- Main half of a robot's rear-axle gearbox. A separate cover closes it at a flat split, the datum; depths count from there.
- Axes, from the wheel axle (x rearward, y up): layshaft 51.9, 39.1; motor 23.3, 84.9.
- Gears turn with tip radii of 55.6 mm on the axle and 46 mm on the layshaft, down to 34 mm deep.
- Bearings start at 36 mm: 47 × 12 on the axle, 28 × 8 on the layshaft.
- Motor: face at 48 mm, 40 mm pilot with a 2 mm O-ring, two M8 screws 118 mm apart at 7° to x.
- Axle tube: aluminium, bored 34 mm; pressed spigot 48.09 mm across and 38 long, mouth at 90 mm, locked by two 8 mm pins at 71 mm. They lie in line with the swing arm, 8° down to the rear; their holes are reamed through case and tube together.
- Loads: 2.8 kN at the teeth; 210 N m of bending from the wheels.
- Oil inside, filled to axle height; spray outside. 100 a year.

Shaft spacing decides how the gears run, so all seats on the split side are milled in one set-up, from a block of 6061-T6. A casting would need the same cuts plus a pattern, for 100 a year.

Three joined round rooms of 60, 50 and 42 mm radius, 36 mm deep, clear the gears. Side walls are 6 mm. The floor is 12 mm, so that both bearings sink into it and the motor gets a flat face; 3 mm stays behind the layshaft's bearing recess.

The tube's socket is a boss of 64 mm round 48. Its modulus is 17,600 mm³, so 210 N m makes only 12 MPa. The tube's press of 0.09 mm makes more: 20 MPa of pressure, and so 70 MPa of hoop tension round the bore. 6061-T6 yields at 276.

Seven M5 threads and two dowel holes surround the split. Two ears take the motor's M8 threads, 14 mm deep. A recess 1.5 mm deep squeezes the O-ring by 25%. One M10 × 1 port lies at axle height as the level, another near the bottom as the drain. Bores are chamfered so bearings and tube start straight.

CAD program (build123d, mm):

```python
"""Gear case."""

import math
from build123d import *

WHEELBASE = 920
TYRE_D = 416
AXLE_Z = TYRE_D / 2
TUBE = 25
BAY_L = 354
BAY_Y = 458
SWING_Z = 200
SWING_DROP = 46
CASE_ROOM = 36
CASE_FLOOR = 12
CASE_WALL = 6
CASE_BOSS_D = 64
CASE_BOSS_H = 90
SOCKET_D = 48
SOCKET_L = 38
CASE_THREAD = 12
DOWEL_DEEP = 9
LAY_BOSS_D = 38
FAST_MODULE = 1
MOTOR_PINION = 18
FAST_WHEEL = 90
SLOW_MODULE = 1.25
LAY_PINION = 17
SLOW_WHEEL = 87
LAY_ANGLE = 37
MOTOR_ANGLE = 122
CASE_BLEND = 6.5
MOTOR_PILOT_D = 40
MOTOR_PCD = 118
MOTOR_EAR_ANGLE = 7
MOTOR_THREAD = 14
MOTOR_SEAL_SEAT = (45.4, 1.5)
OIL_PLUG_D = 10
TUBE_PIN_D = 8
BEARINGS = {"6001": (12, 17.1, 28, 8), "6002": (15, 20.4, 32, 9), "6004": (20, 27, 42, 12), "6005": (25, 32, 47, 12), "6202": (15, 21.4, 35, 11), "6203": (17, 24.4, 40, 12)}  # bore, inner ring, outside, width
SLIP = 0.02
LEAD_IN = 0.5
EDGE_BREAK = 0.4
PITCH = {3: 0.5, 4: 0.7, 5: 0.8, 6: 1, 8: 1.25, 10: 1.5, 12: 1.75}
CORE = {3: 2.5, 4: 3.3, 5: 4.2, 6: 5, 8: 6.8, 10: 8.5}
Z = Vector(0, 0, 1)
BOTH = (1, -1)


def sin(degrees):
    return math.sin(math.radians(degrees))


def cos(degrees):
    return math.cos(math.radians(degrees))


def tan(degrees):
    return math.tan(math.radians(degrees))


def polar(radius, degrees):
    return Vector(radius * cos(degrees), radius * sin(degrees))


def bearing_to(point):
    return math.degrees(math.atan2(point.Y, point.X))


def at(origin, z, x=None):
    """A place with its z axis, and x axis if that matters."""
    z = Vector(z).normalized()
    return (Plane(origin, z_dir=z) if x is None else Plane(origin, Vector(x) - z * z.dot(x), z)).location


CROSS_Y = [BAY_Y - (BAY_L + TUBE) / 2, BAY_Y + (BAY_L + TUBE) / 2]
SWING_REACH = Vector(WHEELBASE - CROSS_Y[1], AXLE_Z - SWING_Z)
SWING_AXLE = math.sqrt(SWING_REACH.length**2 - SWING_DROP**2)
SWING_SLOPE = bearing_to(SWING_REACH) - bearing_to(Vector(SWING_AXLE, SWING_DROP))
LAY = polar(SLOW_MODULE * (LAY_PINION + SLOW_WHEEL) / 2, LAY_ANGLE)
MOTOR = LAY + polar(FAST_MODULE * (MOTOR_PINION + FAST_WHEEL) / 2, MOTOR_ANGLE)
CASE_ROOMS = [(Vector(), 60), (LAY, 50), (MOTOR, 42)]
CASE_SCREWS = [CASE_ROOMS[k][0] + polar(CASE_ROOMS[k][1] + 5, a) for k, a in ((0, 160), (0, 232), (0, 306), (1, -22), (1, 36), (2, 85), (2, 145))]
CASE_DOWELS = [CASE_ROOMS[k][0] + polar(CASE_ROOMS[k][1] + 5, a) for k, a in ((0, 196), (1, 7))]
MOTOR_SCREWS = [polar(s * MOTOR_PCD / 2, MOTOR_EAR_ANGLE) for s in BOTH]
OIL_PLUGS = [Vector(-46, 0), Vector(0, -53)]
CASE_FACE = CASE_ROOM + CASE_FLOOR


def half(*points):
    """The half section of a turned piece from (r, z) points; a third number chamfers that corner."""
    corners = []
    for k, p in enumerate(points):
        here = Vector(p[:2])
        corners += [here + (Vector(q[:2]) - here).normalized() * p[2] for q in (points[k - 1], points[(k + 1) % len(points)])] if len(p) > 2 else [here]
    return Plane.XZ * Face(Wire.make_polygon(corners))


def belt(*circles):
    """The face inside a belt round (centre, radius) circles, given anticlockwise."""
    circles = [(Vector(c), r) for c, r in circles]
    runs = []
    for (a, ra), (b, rb) in zip(circles, circles[1:] + circles[:1]):
        runs.append(bearing_to(b - a) - math.degrees(math.acos((ra - rb) / (b - a).length)))
    edges = []
    for k, (c, r) in enumerate(circles):
        start, sweep, (next_c, next_r) = runs[k - 1], (runs[k] - runs[k - 1]) % 360, circles[(k + 1) % len(circles)]
        edges.append(Edge.make_three_point_arc(*(c + polar(r, start + sweep * f) for f in (0, 0.5, 1))))
        edges.append(Edge.make_line(c + polar(r, runs[k]), next_c + polar(next_r, runs[k])))
    return Face(Wire(edges))


def bore(start, way, d, depth):
    return Solid.make_cylinder(d / 2, depth, Plane(start, z_dir=way))


def tapped(start, way, d, depth):
    """A blind tapped hole: the thread at its major diameter, then the core hole with the drill's point."""
    core, deep = CORE[d] / 2, depth + 3 * PITCH[d]
    section = half((0, 0), (d / 2, 0), (d / 2, depth), (core, depth), (core, deep), (0, deep + core / tan(70)))
    return at(start, way) * Solid.revolve(section, 360, Axis.Z)


def lead_in(start, way, d):
    """The chamfer at the mouth of a bore."""
    return Solid.make_cone(d / 2 + LEAD_IN, d / 2, LEAD_IN, Plane(start, z_dir=way))


def cut(*solids, frame=None):
    """Takes solids from the piece that is being built; frame is the piece's own place, if they stand in the robot's."""
    add([frame.inverse() * s if frame else s for s in solids], mode=Mode.SUBTRACT)


def lying_at(edges, z):
    return [edge for edge in edges if abs((edge @ 0).Z - z) + abs((edge @ 1).Z - z) < 1e-3]


def case_outline(side):
    """The motor's side has two ears for its flange."""
    with BuildSketch() as plan:
        add(belt(*((c, r + CASE_WALL) for c, r in CASE_ROOMS)))
        with Locations(*CASE_SCREWS, *CASE_DOWELS):
            Circle(7)
        if side < 0:
            with Locations(*(MOTOR + p for p in MOTOR_SCREWS)):
                Circle(9)
    return Face(plan.face().outer_wire().offset_2d(CASE_BLEND).offset_2d(-CASE_BLEND))


def case_rib():
    return belt(((0, 0), CASE_BOSS_D / 2), (LAY, LAY_BOSS_D / 2))


def tube_pins(side):
    """Two radial pins, in line with the swing arm, lock an axle tube in its socket."""
    return [at(way * CASE_BOSS_D / 2 + Z * side * (CASE_BOSS_H - SOCKET_L / 2), way) for way in (polar(s, SWING_SLOPE) for s in BOTH)]


def case_half(side, floor):
    """Half of the gear case, on that side of the split, with the seats of both shafts and the axle tube's socket."""
    out, (_, _, lay_d, lay_w), diff_d = Z * side, BEARINGS["6001"], BEARINGS["6005"][2]
    with BuildPart() as case:
        extrude(case_outline(side), CASE_ROOM + floor, dir=out)
        chamfer(case.faces().filter_by(Plane.XY).edges(), EDGE_BREAK)
        extrude(case_rib(), CASE_FACE, dir=out)
        add(bore((0, 0, 0), out, CASE_BOSS_D, CASE_BOSS_H))
        chamfer(lying_at(case.edges(), side * CASE_BOSS_H), EDGE_BREAK)
        extrude(belt(*CASE_ROOMS), CASE_ROOM, dir=out, mode=Mode.SUBTRACT)
        cut(bore((0, 0, 0), out, diff_d + SLIP, CASE_FACE), bore((0, 0, 0), out, diff_d - 6, CASE_BOSS_H), bore(out * CASE_BOSS_H, -out, SOCKET_D, SOCKET_L))
        cut(bore(LAY, out, lay_d + SLIP, CASE_ROOM + lay_w), bore(LAY, out, lay_d - 5, CASE_ROOM + lay_w + 1))
        cut(*(bore(p, out, 5, DOWEL_DEEP) for p in CASE_DOWELS), *(bore(p, out, 4.8, DOWEL_DEEP + 1) for p in CASE_DOWELS))
        cut(lead_in(out * CASE_ROOM, out, diff_d + SLIP), lead_in(LAY + out * CASE_ROOM, out, lay_d + SLIP), lead_in(out * CASE_BOSS_H, -out, SOCKET_D), *(lead_in(p, out, 5) for p in CASE_DOWELS))
        cut(*(p * bore(Z, -Z, TUBE_PIN_D, 12) for p in tube_pins(side)))
    return case.part


with BuildPart() as case:
    add(case_half(-1, CASE_FLOOR))
    face = MOTOR - Z * CASE_FACE
    cut(bore(MOTOR, -Z, MOTOR_PILOT_D, CASE_FACE), bore(face, Z, *MOTOR_SEAL_SEAT), lead_in(face + Z * MOTOR_SEAL_SEAT[1], Z, MOTOR_PILOT_D))
    cut(*(tapped(face + p, Z, 8, MOTOR_THREAD) for p in MOTOR_SCREWS), *(bore(p, -Z, OIL_PLUG_D, CASE_FACE) for p in OIL_PLUGS))
    cut(*(tapped(p, -Z, 5, CASE_THREAD) for p in CASE_SCREWS))

result = case.part
```
